Design the hinge boss of a grinder's swing-out table. It turns on a fixed upright 50 mm pin at the column's left side.

From the pin's axis:
- The column's flat side wall is 65 mm to the right.
- The table's two 10 mm side plates end 55 mm ahead. Their outer faces are 60 mm to the left and 60 mm to the right.
- The hinge space between the pin's two fixed lugs is 344 mm high. A bronze thrust washer, 100 mm across and 3 mm thick, lies under the boss.
- Two bronze bushes, 50 x 60 x 70 mm, run on the pin and need grease.

Motion and load:
- The table swings clockwise, seen from above. The boss must stop it against the column's wall at 60 degrees.
- The table is taken as 500 kg, its weight 600 mm from the pin; both are estimates to be weighed.

The surroundings are full of abrasive dust. Yearly need: 40.

The boss must join two plates, hold two bushes in line and turn close to a wall. I saw it from S235 bar, weld it into the table, and only then round its back and bore both seats, so that welding cannot pull them out of line.

Its front is flat, 120 mm wide, and closes the ends of both side plates. The back has a radius of 60 mm and passes the wall with 5 mm to spare. A square back corner would reach 85 mm and strike it.

At the top a heel 60 mm high is left standing. Its flat face is 22 mm wide and lies 65 mm from the axis, so it meets the wall at 60 degrees.

The boss is 340 mm high, so on its washer it keeps 1 mm of play below the upper lug. The bushes sit at the two ends, 270 mm apart between middles. The table's 500 x 9.81 x 0.6 = 2.9 kN m load each with 10.9 kN, or 10,900 / (50 x 70) = 3.1 N/mm². Between them the bore is 54 mm, which leaves a grease space fed by a nipple at the back.

The part in build123d (millimetres):

```python
"""Pivot boss.

The origin lies on the pin's axis at floor level, with x to the right, y to the back and z up. The boss stands from z = 525 to 865.
"""

from typing import NamedTuple
from build123d import *

X, Y, Z, ORIGIN = Vector(1, 0, 0), Vector(0, 1, 0), Vector(0, 0, 1), Vector(0, 0, 0)
HERE = Location()
CUT = Mode.SUBTRACT
COL_X = 440


class Thread(NamedTuple):
    d: float
    span: tuple
    pitch: float


BUSH_L = 70
PIVOT_X = -505
PIVOT_Y = 75
PIVOT_D = 50
BOSS_R = 60
EAR_Z = (525, 865)
BOSS_Y = 20
TABLE_SWING, HEEL_FLANKS, HEEL_Z = 60, (-10, 75), (EAR_Z[1] - 60, EAR_Z[1])
OIL_PORT = Thread(8, (-10, 0), 1)


def both(half, middle=0):
    return middle - half, middle + half


def middle(span):
    return (span[0] + span[1]) / 2


def along(at, way):
    return Plane(origin=at, z_dir=way).location


def outline(*corners):
    """A polygon; a third number rounds that corner."""
    with BuildSketch() as sketch:
        Polygon(*[c[:2] for c in corners], align=None)
        for c in corners:
            if len(c) > 2:
                fillet(sketch.vertices().sort_by_distance((c[0], c[1], 0))[0], c[2])
    return sketch.sketch


def prism(sketch, axis, span, mode=Mode.ADD, frame=HERE):
    """Extrudes a sketch in (y, z), (x, z) or (x, y) along the third axis, over the span."""
    plane, way = {"x": (Plane.YZ, X), "y": (Plane.XZ, Y), "z": (Plane.XY, Z)}[axis]
    start = frame * Pos(way * min(span)) * plane.location
    extrude(sketch.moved(start), amount=max(span) - min(span), dir=(frame * Pos(way)).position - frame.position, mode=mode)


def block(x, y, z, mode=Mode.ADD, frame=HERE):
    with Locations(frame * Pos(middle(x), middle(y), middle(z))):
        Box(*(max(span) - min(span) for span in (x, y, z)), mode=mode)


def rounds(d, points, way, length, mode=Mode.ADD, frame=HERE):
    with Locations(*[frame * along(p, way) * Pos(0, 0, length / 2) for p in points]):
        Cylinder(d / 2, length, mode=mode)


def drill(d, points, way, depth, frame=HERE):
    rounds(d, points, way, depth, CUT, frame)


def turned(*profile, mode=Mode.ADD, frame=HERE):
    """Revolves corners (radius, z) about the frame's z."""
    revolve(outline(*profile).moved(frame * Plane.XZ.location), frame.z_axis, mode=mode)


def stepped(start, *steps, mode=Mode.ADD, frame=HERE, lead=0):
    """A shaft or bore along z from start, in steps of (diameter, end); a third number chamfers that shoulder, and lead both ends."""
    out, first, (last, end) = 1 if mode == CUT else -1, steps[0][0], steps[-1]
    wall = [(first / 2 + out * lead, start), (first / 2, start + lead)]
    for (d, z, *edge), (following, *_) in zip(steps, steps[1:]):
        r, then, c = d / 2, following / 2, sum(edge)
        wall += [(r, z - c), (r + out * c, z), (then, z)] if (then - r) * out > 0 else [(r, z), (then + out * c, z), (then, z + c)]
    wall += [(last / 2, end - lead), (last / 2 + out * lead, end)]
    turned((0, start), *dict.fromkeys(wall), (0, end), mode=mode, frame=frame)


def bored(start, *steps, frame=HERE, lead=0):
    stepped(start, *steps, mode=CUT, frame=frame, lead=lead)


def oil_port(depth, *frames):
    """A tapped port, and its passage down to that depth."""
    for frame in frames:
        drill(OIL_PORT.d, [ORIGIN], -Z, -OIL_PORT.span[0], frame)
        drill(4, [ORIGIN], -Z, depth, frame)


def on_wall(at, out):
    """A frame on an upright face: y up, z outward."""
    return Plane(origin=at, x_dir=Z.cross(out), z_dir=out).location


BOSS_PORT = on_wall((0, BOSS_R, middle(EAR_Z)), Y)


def heel_line():
    """Two flanks leave the boss's round back for a face that stops on the column's wall when the table is swung right out."""
    wall, roots = -COL_X - PIVOT_X, [X.rotate(Axis.Z, angle) * BOSS_R for angle in HEEL_FLANKS]
    tips = [Vector(wall, (BOSS_R ** 2 - wall * root.X) / root.Y) for root in roots]
    return [tuple(p.rotate(Axis.Z, TABLE_SWING))[:2] for p in (roots[0], *tips, roots[1])]


with BuildPart() as part:
    stepped(EAR_Z[0], (2 * BOSS_R, EAR_Z[1]))
    prism(outline((0, 0), *heel_line()), "z", HEEL_Z)
    block(both(BOSS_R), (BOSS_Y - PIVOT_Y, 0), EAR_Z)
    block(both(BOSS_R), (-BOSS_R, BOSS_Y - PIVOT_Y), EAR_Z, CUT)
    bored(EAR_Z[0], (PIVOT_D + 10, EAR_Z[0] + BUSH_L), (PIVOT_D + 4, EAR_Z[1] - BUSH_L), (PIVOT_D + 10, EAR_Z[1]))
    oil_port(BOSS_R, BOSS_PORT)

result = part.part
```
